A pull rod in a pallet truck's fork ends in a yoke, and this piece joins the two. The yoke's cheeks are steel plates 25 mm thick and 22 mm high, 32 mm apart, and they end 270 mm behind the yoke's pin. The rod, threaded M24 × 2, comes in from behind on the same axis and reaches to 225 mm from the pin; turning it levels the fork, and a lock nut bears on the yoke's rear face. The pull is 39 kN at rated load and 57 kN at the relief valve's setting. Pallet boards pass 22 mm below the axis. We need 400 a year.

The piece is a nut that can be welded: a length of S355 flat bar, 60 × 32 × 35 mm, threaded M24 × 2 from end to end. Its 32 mm width fills the space between the cheeks.

It is 35 mm high against the cheeks' 22, which leaves a 6.5 mm ledge above and below each cheek for a fillet weld. Four welds of 60 mm with a 3.5 mm throat give 840 mm²: 46 MPa at 39 kN, 68 MPa at 57. The underside stays 4.5 mm above the boards.

The length allows for levelling. The rod sits in 45 mm of thread, almost two diameters, and has 15 mm left to screw in further. The thread is cut after welding, since the heat would pull a finished one out of shape.

CAD program (OpenSCAD, mm):

```openscad
// Front block, about its middle, which lies 240 mm behind the yoke's pin; x runs back along the rod, and z is up.

$fn = 96;

FRONT_BLOCK = [60, 32, 35];
ROD_D = 24;

eps = 0.01;

difference() {
    cube(FRONT_BLOCK, center = true);
    rotate([90, 0, 90])
        cylinder(d = ROD_D, h = FRONT_BLOCK[0] + 2 * eps, center = true);
}
```
